A sliding door on a delivery robot is pulled by two belts, one at each edge, and one shaft has to turn both pulleys together. There are two doors, so 3,000 shafts a year, and one design must suit both.

Measured from the robot's middle: bearing blocks with an 8 mm bore at ±148; pulleys at ±176.5 on one door and ±189 on the other, 9 mm wide over their flanges; a gearmotor with a hollow 8 mm output at 60 on one side. All are fixed by M3 set screws: the motor's at 77.5, the bearings' at ±138, the pulleys' at ±168 or ±180.5.

The motor's clutch slips at 0.8 N·m. Each belt pulls its pulley with up to 80 N. The shaft is pushed in endwise through motor and bearings before the pulleys go on, and there is free room out to ±200.

The bores fix 8 mm, so the question is whether that is enough. A pulley at 189 overhangs its bearing by 41 mm: 80 x 41 = 3.3 N·m, about 70 MPa where a flat is cut. Twist matters more for a door that must not skew. With half the clutch's torque going to the far pulley, 249 mm from the motor, the shaft winds up 0.003 rad, or 0.03 mm at the belt.

I use ground bar of 303 stainless, which needs no plating that would spoil the fit. It is faced to 388 mm, just past the outer pulleys, and chamfered 0.5 mm to enter the bearings.

Flats 0.5 mm deep take the set screws, so their burrs cannot jam the shaft when it is drawn out. The end flats run from 132 to 194 and cover both pulley positions. The one for the motor runs from 70 to 86. Turned end for end, the shaft suits the other door.

The part in FreeCAD (millimetres):

```python
"""Cross shaft."""

import FreeCAD as App
import Part
from FreeCAD import Vector

SHAFT_D = 8
SHAFT_HALF = 194
SHAFT_FLAT = 0.5
GEARMOTOR_X = 60


def block(x, y, z):
    """A box between the limits x, y and z."""
    return Part.makeBox(x[1] - x[0], y[1] - y[0], z[1] - z[0], Vector(x[0], y[0], z[0]))


END_CHAMFER = 0.5
SHAFT_FLATS = ((-SHAFT_HALF, -132), (GEARMOTOR_X + 10, GEARMOTOR_X + 26), (132, SHAFT_HALF))

# The cylinder's axis lies along X, its seam on the +Y side, clear of the flats
part = Part.makeCylinder(SHAFT_D / 2, 2 * SHAFT_HALF)
part.Placement = App.Placement(Vector(-SHAFT_HALF, 0, 0), App.Rotation(Vector(1, 1, 1), 120))
part = part.makeChamfer(END_CHAMFER, [e for e in part.Edges if isinstance(e.Curve, Part.Circle)])
for span in SHAFT_FLATS:
    part = part.cut(block(span, (-SHAFT_D, SHAFT_D), (SHAFT_D / 2 - SHAFT_FLAT, SHAFT_D)))

result = part
Part.show(result)
```
